Needed: 4,000 a year of the end closure through which a flat cold core is filled with water gel. The core is later frozen to -80 °C. The end face of the core's shell is the datum.

- The shell is aluminium, 100 x 26 mm outside with R4.5 corners. Its seat is 97 x 23 mm with R3 corners, 10.5 mm deep. The joint is 0.1 mm of flexible epoxy all round.
- A flat block rests on the shell's top face and must never touch this part.
- At most 3 mm may stand out beyond the datum.
- A bought M8x1 taper screw plug, 8 mm long, closes the filling port at the centre. It must end up below the outer face.
- At least 13 cm³ of gel room is needed within the seat's depth.
- Frozen gel raises the pressure inside by 0.07 MPa.
- The outside is wiped with water and 70% ethanol.

At -80 °C the cap must shrink with the shell, or the 0.1 mm glue line tears. Aluminium does, and 6061-T6 bar mills and taps well. Milling in two set-ups needs no tooling.

The plug is 96.8 x 22.8 mm and 10 mm long, with a 0.5 mm lead-in. Pressure pushes it out with 154 N, only about 0.07 MPa in the glue. A 2.5 mm flange stops it on the shell's end. The flange lies 0.35 mm inside the shell's outline all round, so the block can't touch it.

Two hollows give nearly 16 cm³ of gel room. They leave 1.5 mm walls round the plug and 2 mm under the outer face, where the pressure causes about 3 MPa. Their R5.5 corners suit a sturdy cutter at 10.5 mm depth.

Between them stands a 16 mm land for the M8x1 port, with 4 mm of metal on each side of it towards the hollows. A recess 10 mm across and 1 mm deep lets the screw plug sit below the face.

The model, in build123d:

```python
"""Filler cap."""

from build123d import *

CORE_W = 100
CORE_H = 26
CORE_R = 4.5
FLANGE, FLANGE_CHAMFER = 2.5, 1
FLANGE_UNDER = 0.35  # the block bears on the shell, never on a cap
SEAT_WALL = 1.5
BOND = 0.1  # flexible epoxy rated to -196 C, with spacer beads, all round each plug
PLUG_L, PLUG_WALL, PLUG_LEAD = 10, 1.5, 0.5
HOLLOW_DEPTH, HOLLOW_R, LAND = 10.5, 5.5, 16
PORT_D = 8
RECESS_D = 10
RECESS_DEPTH = 1
CAP_FACE, SEAT, PLUG = [(CORE_W - 2 * by, CORE_H - 2 * by, CORE_R - by) for by in (FLANGE_UNDER, SEAT_WALL, SEAT_WALL + BOND)]
HOLLOW = ((PLUG[0] - LAND) / 2 - PLUG_WALL, PLUG[1] - 2 * PLUG_WALL, HOLLOW_R)
HOLLOWS = [(side * (LAND + HOLLOW[0]) / 2, 0) for side in (-1, 1)]


def make_core_cap():
    with BuildPart() as cap:
        with BuildSketch():
            RectangleRounded(*CAP_FACE)
        extrude(amount=FLANGE)
        chamfer(cap.edges().group_by(Axis.Z)[-1], FLANGE_CHAMFER)
        # The plug that is bonded into the seat
        with BuildSketch():
            RectangleRounded(*PLUG)
        extrude(amount=-PLUG_L)
        chamfer(cap.edges().group_by(Axis.Z)[0], PLUG_LEAD)
        # The hollows give gel room on both sides of the port's land
        with BuildSketch(Plane.XY.offset(-PLUG_L)), Locations(*HOLLOWS):
            RectangleRounded(*HOLLOW)
        extrude(amount=HOLLOW_DEPTH, mode=Mode.SUBTRACT)
    return cap.part


with BuildPart() as cap:
    add(make_core_cap())
    # The port vents the core while the caps are bonded, and then takes the gel
    with Locations((0, 0, FLANGE)):
        CounterBoreHole(PORT_D / 2, RECESS_D / 2, RECESS_DEPTH)

result = cap.part
```
